Each wheel leg of a test rover steers between two flat arms on the end of a beam. This is the lower one.

Requirements, from the steering axis, with y toward the beam and z = 0 on the arm's upper face:
- Holds the outer ring of a sealed 20 × 37 × 9 mm ball bearing, flush with the upper face. The leg turns 1 mm above that face.
- Bolts up under the beam's end with four M6 on a 22 mm square centred at y = 120. 8 mm dowels stand at y = 109 and 131.
- The wheel can swing up beneath it: at most 15 mm thick.
- A wheel at peak pull loads the bearing with 3.0 kN sideways, in any direction as it steers.
- Sand all round. Twelve are needed yearly.

The hard case is the pull across the arm: 3.0 kN at 120 mm makes 360 N m at the joint. Friction under four M6 screws takes about 120 of it. The dowels, 22 mm apart, take the rest at some 11 kN each, and share the 3.0 kN itself, so they must be hardened.

I mill the arm from 7075-T6, 12 mm thick and 42 wide. At the first row of holes, 109 mm from the axis, the net section modulus is about 2,560 mm³: 327 N m gives 128 MPa. That leaves a wide margin for jolts.

The bearing seat is 9 mm deep. Below it a 33 mm hole leaves a 2 mm lip all round for the outer ring to rest on. The eye keeps 5 mm of wall and runs into the arm with 10 mm radii.

Between eye and joint, a pocket 8 mm deep saves weight. The 7 mm side walls stay, as they do the work in sideways bending. The pocket is cut into the lower face, so that sand falls out. Open upward, it would have no outlet: it could fill with about 24 g of sand, over half the 42 g of metal it saves, and its near end would lie right under the turning leg. The price is that the arm is milled from both faces.

CAD program (build123d, mm):

```python
"""Lower arm, drawn upside down: its upper face lies on z = 0, and z runs down into the arm."""

from build123d import *

ARM_REACH = 120  # steering axis to the middle of the beam's end block
PIN_SLIP = 0.02
CLEAR = {3: 3.4, 4: 4.5, 5: 5.5, 6: 6.6}  # ISO 273 medium
ARM_W = 42
ARM_T = 12
ARM_EYE_R = 23.5
ARM_BOLT = 11
ARM_DOWEL = 8
TRUNNION_RACE_R = 18.5
TRUNNION_RACE_W = 9
MODULE = 1.5
TEETH = 50
PITCH_R = MODULE * TEETH / 2
IDLER_Y = 2 * PITCH_R
STUD_PILOT_R = 7
STUD_PILOT = 4
GUIDE_DOWEL = 5
GUIDE_DOWEL_Y = 97
LOW = (Align.CENTER, Align.CENTER, Align.MIN)
UP = (0, 0, 1)
DOWN = (0, 0, -1)


def corners(size, z=0, at=(0, 0)):
    return [(at[0] + i * size[0] / 2, at[1] + j * size[1] / 2, z) for i in (-1, 1) for j in (-1, 1)]


def facing(point, way):
    return Plane(origin=point, z_dir=way).location


def rods(points, way, d, length, mode=Mode.ADD):
    with Locations(*[facing(p, way) for p in points]):
        Cylinder(d / 2, length, align=LOW, mode=mode)


def drill(points, way, d, depth):
    rods(points, way, d, depth, Mode.SUBTRACT)


def block(x, y, z, mode=Mode.ADD, radius=0):
    """A block between two x, two y and two z, with upright edges of that radius."""
    with BuildSketch(Plane.XY.offset(z[0])) as plan:
        with Locations((sum(x) / 2, sum(y) / 2)):
            RectangleRounded(x[1] - x[0], y[1] - y[0], radius) if radius else Rectangle(x[1] - x[0], y[1] - y[0])
    extrude(plan.sketch, z[1] - z[0], mode=mode)


ARM_BOLTS = [p[:2] for p in corners((2 * ARM_BOLT, 2 * ARM_BOLT), 0, (0, ARM_REACH))]
ARM_DOWELS = [(0, ARM_REACH + s * ARM_BOLT) for s in (-1, 1)]  # about 250 MPa in shear in the worse one when the wheel pulls at its peak
upper = False

with BuildPart() as arm:
    block((-ARM_W / 2, ARM_W / 2), (0, ARM_REACH + ARM_W / 2), (0, ARM_T))
    fillet(arm.edges().filter_by(Axis.Z).group_by(Axis.Y)[-1], 3)
    rods([(0, 0, 0)], UP, 2 * ARM_EYE_R, ARM_T)
    fillet([e for e in arm.edges().filter_by(Axis.Z) if 1 < e.center().Y < ARM_EYE_R], 10)
    drill([(0, 0, 0)], UP, 2 * TRUNNION_RACE_R, TRUNNION_RACE_W)
    drill([(0, 0, 0)], UP, 2 * TRUNNION_RACE_R - 4, ARM_T)
    Cone(TRUNNION_RACE_R + 0.4, TRUNNION_RACE_R, 0.4, align=LOW, mode=Mode.SUBTRACT)
    drill([(x, y, 0) for x, y in ARM_BOLTS], UP, CLEAR[6], ARM_T)
    drill([(x, y, 0) for x, y in ARM_DOWELS], UP, ARM_DOWEL + PIN_SLIP, ARM_T)
    block((-14, 14), (26, 56 if upper else 94), (0, 8) if upper else (ARM_T - 8, ARM_T), Mode.SUBTRACT, 7)  # opens downward in either arm: sand falls out
    if upper:
        drill([(0, IDLER_Y, 0)], UP, CLEAR[6], ARM_T)
        drill([(0, IDLER_Y, ARM_T)], DOWN, 2 * STUD_PILOT_R, STUD_PILOT + 0.5)
        drill([(0, GUIDE_DOWEL_Y, 0)], UP, GUIDE_DOWEL + PIN_SLIP, ARM_T)

result = arm.part
```
